A cover is wanted for the open end of a robot's elbow joint. It keeps dust and splashes off a circuit board, and technicians take it off to reach the plugs.

Heights are from the axis of the housing's side branch, angles about the barrel's axis, 0° toward the branch.

- **Housing rim:** 118 mm across, 4.5 mm wall, cut on a slant. It crosses the barrel's axis at 42 mm and rises 20° toward the branch.
- **Seal:** a 3 mm sponge gasket on the rim, to be squeezed to 2 mm.
- **Posts:** three hexagonal, 5.5 mm across flats, tops at 52.6 mm, radius 38, at 180° and ±55°, each with an M3 thread 7 mm deep. Round each stands a loose plastic sleeve, 9 mm across, up to 50.4 mm. The sleeves carry a bridge for the wire ties, and only the cover keeps them on the posts.
- **Inside:** two pegs for wire ties reach 55.4 mm high. Beside them, on the axis and 44 mm toward the branch, bundles 4.6 mm thick are tied upright at 52.4 mm; from there the wires arch over to their plugs.

People lean on it and knock it. 100 a year.

At 100 a year a mould for this slanted dome wouldn't pay, so it is powder printed in PA12, which takes knocks well. The wall is 3 mm.

The outside continues the housing's 118 mm barrel. The top is slightly crowned, tilts 10° and has an 8 mm edge radius, so nothing catches on it. On the axis it is 68 mm high, which leaves 65 mm inside. That clears the tie pegs by 9.6 mm, but the wires need this room: a bundle tied at 52.4 mm can turn over there at a radius of 65 − 2.3 − 52.4 = 10 mm. Toward the branch the roof rises and leaves more.

The rim follows the housing's 20° slant, 2 mm above it. The screws pull the lid down onto the posts, so the posts set the gasket's squeeze, however hard the screws are tightened.

Three columns run down from the dome. Each has a 6.8 mm socket, 2 mm deep, that drops over a post and locates the lid. It ends 0.2 mm above the post's sleeve, and so keeps the sleeve on. Above it are a 2.5 mm floor with a 3.4 mm hole and a 6.6 mm well for the screw head, open at the top for a key.

The model, in FreeCAD:

```python
"""Medium lid."""

import math
import FreeCAD as App
import Part
from FreeCAD import Vector

CLEAR = {2.5: 2.9, 3: 3.4, 4: 4.5, 5: 5.5, 6: 6.6, 8: 9}


def polar(radius, degrees):
    return radius * math.cos(math.radians(degrees)), radius * math.sin(math.radians(degrees))


def ring(outside, bore, low, high):
    base = Vector(0, 0, low)
    return Part.makeCylinder(outside / 2, high - low, base).cut(Part.makeCylinder(bore / 2, high - low, base))


LID_WALL, GASKET = 3, 2
BOARD = 1.6
PILOT = 2  # the reducer's output enters its flange so far
POST_ANGLES = (55, 180, -55)

# Here z runs from the joint's output end toward the lid, x along the branch; the lid's own z = 0, the branch's axis, lies LID_RISE higher.
radius = 59  # barrel
mouth = (42, 20)  # lid seam: height over the branch's axis, slope
crown = (68, 10, 8)  # lid top: height over the branch's axis, slope, edge radius
gear_body = (90, 27.5)  # diameter, depth behind the seat
gear_output = (76, 21, 57)  # diameter, height before the seat, bolt circle
gear_input = (42, 6, 35.5, 3)  # diameter, length behind the body, bolt circle, thread
motor = (85, 18, 5.5, 63, 51)  # stator diameter, stack, end winding, stator bore, rotor bore
bearing = (25, 37, 7)  # bore, outside, width
lift = 10  # of the board over the carrier
posts = 38  # radius at which board and lid are screwed
lid_post = 20

seat = gear_output[1] - PILOT
gear_end = seat + gear_body[1]
hub = gear_end + gear_input[1]
stack_end = hub + 1 + motor[1]
carrier = stack_end + motor[2] + 3
carrier_top = carrier + bearing[2]
post_points = [polar(posts, a) for a in POST_ANGLES]
board_z = carrier_top + lift
LID_RISE = 66


def mouth_plane(lift=0):
    tilt = App.Rotation(Vector(0, 1, 0), -mouth[1])
    return App.Placement(Vector(0, 0, mouth[0]) + tilt.multVec(Vector(0, 0, lift)), tilt)


def lid_dome(wall):
    """The barrel under a tilted, slightly crowned top; z = 0 is the branch's axis."""
    high, slope, edge = crown
    sphere = 8 * radius
    ball = Part.makeSphere(sphere - wall)
    ball.Placement = (App.Placement(Vector(0, 0, high), App.Rotation(Vector(0, 1, 0), -slope))
                      * App.Placement(Vector(0, 0, -sphere), App.Rotation(Vector(1, 0, 0), 90)))
    dome = Part.makeCylinder(radius - wall, 2 * high).common(ball)
    top = [f for f in dome.Faces if isinstance(f.Surface, Part.Sphere)][0]
    return dome.makeFillet(edge - wall, top.Edges)


LID_FLOOR = 2.5  # under the screw heads


def lid_seat():
    return board_z + BOARD + lid_post - LID_RISE


def lid_skirt_cut():
    below = Part.makeBox(400, 400, 300, Vector(-200, -200, -300))
    below.Placement = mouth_plane(GASKET)
    return ring(2 * radius + 2, 2 * (radius - LID_WALL) - 2, -1, 2 * radius).common(below)


seats = [Vector(x, y, lid_seat()) for x, y in post_points]

room = lid_dome(LID_WALL)
for p in seats:
    room = room.cut(Part.makeCylinder(4.8, radius, p - Vector(0, 0, 2)))

cap = lid_dome(0).cut(room).cut(lid_skirt_cut())
for p in seats:
    cap = cap.cut(Part.makeCylinder(3.4, 3, p - Vector(0, 0, 3)))  # locates on the standoff
    cap = cap.cut(Part.makeCylinder(CLEAR[3] / 2, LID_FLOOR, p))
    cap = cap.cut(Part.makeCylinder(3.3, radius, p + Vector(0, 0, LID_FLOOR)))

result = cap.removeSplitter()
Part.show(result)
```
